On a robot's turning base, two motor leads rise through a 40 mm hole in a casting. The hole needs a closed cover that lets the leads out at the top.

Datum: the hole's centre, on the flat machined seat; x forward, y left, z up.

- The seat runs from x = -68 to 28 and y = -100 to 44. It narrows by up to 3 mm a side toward its right end.
- It has four M5 threads, 11 mm deep, at x = -55 and 15, y = -87 and 31. Their holes go right through the casting: the two at x = 15 into the hollow that the leads come from, the two at x = -55 into the open.
- A low casting step begins at x = 30.
- The leads, 8 and 6 mm thick, rise straight through a bought split grommet centred on the datum. It needs a 28 mm hole, has a 32 mm collar on top and reaches 9 mm down.
- Load: its own weight and light pull from the leads, turning at up to 169°/s.
- Sanding dust and splashes, IP54.
- 200 a year.

The grommet and the four threads set the size. A box of 92 x 140 mm covers all the threads and ends 4 mm short of the casting step. At 20 mm high, it leaves 11 mm between the grommet's lower end and the seat.

It carries almost no load, so I print it in PA12 powder and paint it. A mould would not pay at 200 a year. Walls and roof are 3 mm.

The screws would bend a thin roof, so each has a solid 17 mm post that stands on the seat and grows into the roof. The M5 head sits in a 10 mm well, 8 mm above the seat. An M5 x 16 screw then has 8 mm in the thread, and its head lies below the top.

The open underside goes down on liquid sealant, which needs no groove or gasket. Splashes can stand in the wells, and the threaded holes go through, so sealant also goes under the posts' feet and on the screws' threads. The grommet's 28 mm hole is directly above the casting's hole, so the leads rise without a bend. The top edges are rounded 2 mm.

The model, in build123d:

```python
"""Junction box. Covers the harness hole, on liquid sealant.
The origin lies on the base's turning axis, at floor level; the brief's datum is at (-152, -6, 308), and the axes point the same ways."""

import math
from build123d import *

def grid(u, v, at=(0, 0)):
    """The four corners of a rectangle u by v."""
    return [(at[0] + a * u / 2, at[1] + b * v / 2) for a, b in ((-1, -1), (1, -1), (1, 1), (-1, 1))]


def oblong(u0, u1, v0, v1, r):
    """A rectangle with round corners, as the circles (u, v, r) that its outline runs round."""
    return [(u0 + r, v0 + r, r), (u1 - r, v0 + r, r), (u1 - r, v1 - r, r), (u0 + r, v1 - r, r)]


GROMMET_D = 28
JUNCTION = (-218, -126, -104, 36)  # the red box: X and Y from and to
JUNCTION_SEAT, JUNCTION_TOP = 308, 328
JUNCTION_SCREWS = grid(70, 118, ((JUNCTION[0] + JUNCTION[1]) / 2, (JUNCTION[2] + JUNCTION[3]) / 2))
HARNESS_HOLE = (-152, -6)


def spot(side, level, u=0.0, v=0.0):
    return Vector(*{"X": (level, u, v), "Y": (u, level, v), "Z": (u, v, level)}[side[1]])


def sign(side):
    return 1 if side[0] == "+" else -1


def facing(side, level, u=0.0, v=0.0):
    """The plane at that place which looks to that side."""
    return Plane(spot(side, level, u, v), spot(side, 0, 1, 0), spot(side, sign(side)))


def hull(circles, inset=0.0):
    """The outline that runs anticlockwise round circles (u, v, r), as its arcs: centre, radius, first angle, sweep."""
    circles, normals = [(u, v, r - inset) for u, v, r in circles], []
    for (u, v, r), (u2, v2, r2) in zip(circles, circles[1:] + circles[:1]):
        normals.append(math.atan2(v2 - v, u2 - u) + math.asin((r - r2) / math.hypot(u2 - u, v2 - v)) - math.pi / 2)
    return [((u, v), r, a, (b - a) % math.tau - math.tau * (r < 0)) for (u, v, r), a, b in zip(circles, normals[-1:] + normals[:-1], normals)]


def on_arc(arc, part):
    (u, v), r, first, sweep = arc
    return u + r * math.cos(first + part * sweep), v + r * math.sin(first + part * sweep)


def outline(side, level, circles, inset=0.0):
    if len(circles) == 1:
        return Wire.make_circle(circles[0][2] - inset, facing(side, level, *circles[0][:2]))
    points = [[spot(side, level, *on_arc(arc, part)) for part in (0, 0.5, 1)] for arc in hull(circles, inset)]
    return Wire([e for a, b in zip(points, points[1:] + points[:1]) for e in (Edge.make_three_point_arc(*a), Edge.make_line(a[2], b[0]))])


def prism(axis, low, high, circles, inset=0.0):
    return Solid.extrude(Face(outline("+" + axis, low, circles, inset)), spot("+" + axis, high - low))


def rod(axis, low, high, d, at=(0, 0)):
    return Solid.make_cylinder(d / 2, abs(high - low), facing("+" + axis, min(low, high), *at))


def spun(axis, points, at=(0, 0)):
    """A body of revolution from points (radius, place along the axis) or (radius, place, corner radius)."""
    side = "+" + axis
    corners = [spot(side, p[1], at[0] + p[0], at[1]) for p in points]
    face = Face(Wire.make_polygon(corners))
    for corner, p in zip(corners, points):
        if len(p) > 2:
            face = face.fillet_2d(p[2], [face.vertices().sort_by_distance(corner)[0]])
    return Solid.revolve(face, 360, Axis(spot(side, 0, *at), spot(side, 1)))


def cut(*tools):
    add(list(tools), mode=Mode.SUBTRACT)


x0, x1, y0, y1 = JUNCTION
with BuildPart() as box:
    add(prism("Z", JUNCTION_SEAT, JUNCTION_TOP, oblong(x0, x1, y0, y1, 5)))
    fillet(box.faces().sort_by(Axis.Z)[-1].edges(), 2)
    cut(prism("Z", JUNCTION_SEAT, JUNCTION_TOP - 3, oblong(x0, x1, y0, y1, 5), 3))
    add([rod("Z", JUNCTION_SEAT, JUNCTION_TOP - 1, 17, at) for at in JUNCTION_SCREWS])
    cut(*[spun("Z", [(0, JUNCTION_SEAT), (2.9, JUNCTION_SEAT), (2.9, JUNCTION_SEAT + 8), (5, JUNCTION_SEAT + 8), (5, JUNCTION_TOP), (0, JUNCTION_TOP)], at) for at in JUNCTION_SCREWS])
    cut(rod("Z", JUNCTION_TOP - 4, JUNCTION_TOP, GROMMET_D, HARNESS_HOLE))  # for the waist motor's leads

result = box.part
```
